The round mouth of a refrigerated centrifuge chamber needs a seal that keeps humid air out under the shut lid and leads spills into the bowl. Radii are from the rotor's axis and heights from the deck's upper face: the deck is 3 mm thick with a hole of 93 mm radius; below it lie a steel frame with a 99 mm radius opening and a bowl of 93 mm inside radius, whose rim turns outward at -7.5 mm over a rounded edge of 5.8 mm radius; the lid's flat face comes down to 12 mm, with a pad inside it of 86 mm radius that dips to 7 mm. A rotor of 86 mm radius must lift out through the seal, the whole lid must shut with less than 30 N, and the seal, at about 4 °C inside and -10 °C at the coldest setting, is wiped with 70% ethanol and fitted by hand, 3,000 a year.

This seal has to meet the lid softly, hold on to the deck's edge and bridge the gap down to the bowl. EPDM stands water and ethanol and stays supple in the cold, and pressing it in a mould gives all three shapes in one ring.

A lip 1.8 mm thick at its root and 1.5 mm at its tip leans outward by about 35°. It stands 13 mm above the deck, so the lid bends it by 1 mm. Bending takes much less force than crushing a solid bead.

Below the deck a bead reaches 2.3 mm past the hole's edge, and snaps in by hand. The sleeve under it goes 9.5 mm below the level of the bowl's rim, and is 0.4 mm oversize in radius, so spills run into the bowl and not behind it.

From 100.5 mm radius outward the flange slopes away to shed spills. Between there and the lip it rises by about 0.25 mm, so a thin ring of liquid stays at the lip's foot until it is wiped off. The flange is hollow underneath, which leaves a roof of about 2.5 mm and no thick lump that cures slowly. The mouth of 90.5 mm radius leaves 4.5 mm round the rotor.

CAD program (CadQuery, mm):

```python
"""Gasket, in its place in the centrifuge: the rotor's axis is z, and the deck's upper face is at z = 228."""

import cadquery as cq

WALL = 3
DECK = 228
FRAME_T = 2.5
TOP = DECK - WALL
GUARD_TOP = TOP - FRAME_T
BOWL_R = 93
BOWL_TOP = GUARD_TOP - 2
GASKET_R, MOUTH_R, SLEEVE_END, LIP_TOP = 109, 90.5, 211, 241


def outline(*corners):
    """A sketch through corners (x, y) or (x, y, radius)."""
    points = [c[:2] for c in corners]
    face = cq.Sketch().polygon(points + points[:1])
    for corner in corners:
        if len(corner) == 3:
            x, y, radius = corner
            face = face.reset().vertices(cq.NearestToPointSelector((x, y, 0))).fillet(radius)
    return face.reset()


def turned(*corners):
    """A section (radius, height) turned about z."""
    return cq.Workplane("XZ").placeSketch(outline(*corners)).revolve(360, (0, 0, 0), (0, 1, 0))


GASKET_HOLLOW = [
    (94.5, DECK),
    (94.8, DECK + 4.8, 1.5),
    (101.5, DECK + 5.4, 3),
    (106, DECK + 1.5, 1),
    (106.3, DECK),
]

result = turned(
    (MOUTH_R, SLEEVE_END),
    (BOWL_R + 0.4, SLEEVE_END),
    (BOWL_R + 0.4, BOWL_TOP - 5),
    (BOWL_R + 2.3, TOP - 4.4),
    (BOWL_R + 2.3, TOP + 0.3),
    (BOWL_R, TOP + 0.3),
    (BOWL_R, DECK),
    *GASKET_HOLLOW,
    (GASKET_R, DECK),
    (GASKET_R - 0.6, DECK + 3, 3),
    (102, 236, 5),
    (96.2, 235.5, 0.6),
    (99.3, LIP_TOP - 0.8),
    (98, LIP_TOP),
    (93.3, 234.5, 2),
    (MOUTH_R, 233, 1.5),
)
```
